This part throws a packed parachute out of its canister when a spring is let go. Heights count from the canister's base.

- The canister's bore is 88.4 mm, its floor is at 2 mm and its rim at 62 mm. The parachute's line leaves over the rim and must never be pinched.
- The spring, 44 mm outside, stands on the floor. Stowed, it is 22 mm long and presses with 142 N; after 34 mm of stroke, 79 N remain. These 3.8 J should throw the canopy at 5.5 m/s.
- An 8 mm stem with an M4 thread in its end holds the piston down. Stowed, it ends at 24 mm.
- A guide tube round the stem, 12.4 mm across at its top, reaches 17 mm.
- Two 2.9 mm tapping screws, opposite each other, run in slots in the canister and end the stroke. Stowed, they are at 10 mm.
- The canopy should get as much of the room as possible.
- 200 a year, −20 to 50 °C.

To leave room for the canopy, the piston is shaped like a hat. The spring stands inside a 46 mm crown, and the canopy also fills the ring round it, down to a 2 mm brim.

The crown's top is 4 mm thick and takes the 142 N between spring and stem. The stem sits 5 mm deep in a socket that ends 2 mm above the guide tube. An M4 screw from above holds it.

A 1.2 mm skirt, 87.8 mm across, keeps the piston straight with 0.3 mm of play a side. It ends at 26 mm. After the stroke it stands at 60 mm, 2 mm short of the rim, so it can't pinch the line.

Two blocks on the brim hold the stop screws at 10 mm. Sintered PA12 is light and tough, and forms the hat, skirt and blocks in one piece.

The piston closes the bore, and at 5.5 m/s it has to draw in 34 litres of air a second. Its 0.3 mm gap and the slots together open less than 300 mm². By estimate, the suction through these alone would take more than half of the 3.8 J and leave about 3.5 m/s. The canister's designer is therefore asked for twelve 10 mm holes, evenly round its wall, centred at 9 mm and with each slot midway between two of them. They add 940 mm² and cut the loss to about 0.2 J, which leaves 5.5 × √(3.6 / 3.8), or about 5.4 of the 5.5 m/s. Stowed, the skirt keeps the canopy out of these holes, and the brim clears them in the first 9 mm of the stroke. Holes in the piston itself won't do, since the canopy would cover them.

The model, in build123d:

```python
"""Piston. Its skirt stops 2 mm short of the canister's rim, over which the riser leaves.
Stowed, it keeps the canopy out of the air holes low in the canister's wall."""

from collections import namedtuple
from itertools import pairwise
from build123d import *

M4_CLEAR = 4.5
Spring = namedtuple("Spring", "outer wire coils free fitted")
Snap = namedtuple("Snap", "bore thick top high long barb")  # a spigot slit into four arms, whose barbs reach so far past the bore
WALL = 1.8
CAN_D = 92
CAN_FLOOR = 2
LID_SNAP = Snap(CAN_D - 2 * WALL, 2, -2.5, 4, 16.5, 0.6)  # the canister's lid, which snaps into the bore and lets go at about 23 N
EJECTOR_SPRING = Spring(44, 2.6, 3.5, 98, 22)
PISTON_Z, STOP_Z, CROWN_T, CROWN_SOCKET = 5, 10, 4, 5
STEM_D = 8
CUT = Mode.SUBTRACT


def rod(d, start, end, at=((0, 0),), axis="z", mode=Mode.ADD):
    """Cylinders along an axis from start to end; at holds their other two coordinates."""
    k = "xyz".index(axis)
    with Locations([(*p[:k], (start + end) / 2, *p[k:]) for p in at]):
        Cylinder(d / 2, abs(end - start), rotation=[(0, 90, 0), (90, 0, 0), (0, 0, 0)][k], mode=mode)


def bore(d, start, end, at=((0, 0),), axis="z"):
    rod(d, start, end, at, axis, CUT)


def block(xs, ys, zs, r=0, mode=Mode.ADD, draft=0):
    """A block between limits, with upright corners of radius r; one number stands for plus and minus. Draft narrows it toward the second height."""
    xs, ys, zs = (v if isinstance(v, tuple) else (-v, v) for v in (xs, ys, zs))
    with BuildSketch(Plane((sum(xs) / 2, sum(ys) / 2, zs[0]), (1, 0, 0), (0, 0, zs[1] - zs[0]))) as plan:
        Rectangle(abs(xs[1] - xs[0]), abs(ys[1] - ys[0]))
        if r:
            fillet(plan.vertices(), r)
    extrude(plan.sketch, abs(zs[1] - zs[0]), taper=draft, mode=mode)


def outline(points, plane=Plane.XY, r=0):
    """A closed sketch through corners of radius r."""
    area = sum(a[0] * b[1] - a[1] * b[0] for a, b in pairwise([*points, points[0]]))
    with BuildSketch(plane) as shape:
        Polygon(*(points if area > 0 else points[::-1]), align=None)
        if r:
            fillet(shape.vertices(), r)
    return shape.sketch


def turned(profile, mode=Mode.ADD):
    """A closed profile of (diameter, z), revolved about Z."""
    revolve(outline([(d / 2, z) for d, z in profile], Plane.XZ), Axis.Z, mode=mode)


CAN_BORE, CROWN_Z, HAT_D = LID_SNAP.bore, CAN_FLOOR + EJECTOR_SPRING.fitted, EJECTOR_SPRING.outer + 2

d, top, socket = CAN_BORE - 0.6, CROWN_Z + CROWN_T, CROWN_Z - CROWN_SOCKET
with BuildPart() as piston:
    turned([(M4_CLEAR, CROWN_Z), (STEM_D + 0.2, CROWN_Z), (STEM_D + 0.2, socket), (STEM_D + 5, socket), (STEM_D + 7, CROWN_Z), (HAT_D, CROWN_Z),
            (HAT_D, PISTON_Z), (d - 1, PISTON_Z), (d, PISTON_Z + 0.5), (d, top - 2), (d - 2.4, top - 2),
            (d - 2.4, PISTON_Z + 2), (HAT_D + 4, PISTON_Z + 2), (HAT_D + 4, top), (M4_CLEAR, top)])
    for side in (1, -1):
        block(4, (side * (d / 2 - 9), side * (d / 2 - 1)), (PISTON_Z + 1, STOP_Z + 4))
        bore(2.3, side * (d / 2 - 8), side * d / 2, [(0, STOP_Z)], "y")

result = piston.part
```
